The rear edge of a drone's wing is closed by an upright plastic web, made in lengths because of its span. This part joins two lengths end to end.

- The web is ASA sheet, 3 mm thick. Its ends meet with a 0.4 mm gap.
- Datum: the middle of the gap, on the wing's chord plane. At every joint the web reaches at least 25 mm above it and 26 mm below.
- Only the web's rear face has room for it. The skins are bonded along its upper and lower edges, which must stay free.
- The joint keeps both lengths in line and passes on the skins' shear. It should be no thinner than the web.
- Temperature changes of 30 K must not load the joint.
- Outdoor use, in rain and salt air.
- Eight a year.

The joint must not fight the web as it warms, so the strap is ASA too and grows with it. The same plastic can also be solvent-welded, which needs no holes near the web's ends.

It is a plain rectangle, 60 × 40 mm, laser-cut from the web's own 3 mm sheet. Across the 0.4 mm gap it laps each length by 29.8 mm, which gives about 1,180 mm² of weld a side. The 3 mm thickness matches the web.

The 40 mm height leaves at least 5 mm of web free above and 6 mm below, so the strap stays clear of the skins' bond lines. Corners are rounded to 5 mm, so that no sharp corner starts a peel. The part is symmetrical and cannot be fitted the wrong way round.

CAD program (build123d, mm):

```python
"""Rear web strap."""

from build123d import *

LEAD_IN = 0.4  # chamfer at both ends of a seat
WEB_T = 3
WEB_STRAP = (60, 40)


def lead_ins(piece, *seats):
    """Chamfers both ends of the piece's bores of these diameters; it is called inside the piece's builder."""
    mouths = [edge for edge in piece.edges().filter_by(GeomType.CIRCLE) if edge.is_closed and round(2 * edge.radius, 3) in seats]
    if mouths:
        chamfer(mouths, LEAD_IN)


def openings(cuts):
    with BuildSketch(mode=Mode.PRIVATE) as holes:
        for x, y, wide, long, radius in cuts:
            with Locations((x, y)):
                if wide == long == 2 * radius:
                    Circle(radius)
                elif wide == 2 * radius:
                    SlotOverall(long, wide, rotation=90)
                else:
                    RectangleRounded(wide, long, radius)
    return holes.sketch


def plate(sketch, thick, *seats):
    """A flat piece, centred on the plane of its sketch; seats are the diameters of its reamed holes."""
    with BuildPart() as piece:
        extrude(sketch, amount=thick / 2, both=True)
        lead_ins(piece, *seats)
    return piece.part


def window(x, z, wide, high, radius):
    return Pos(x, z) * openings([(0, 0, wide, high, radius)])


result = plate(Plane.XZ * window(0, 0, *WEB_STRAP, 5), WEB_T)
```
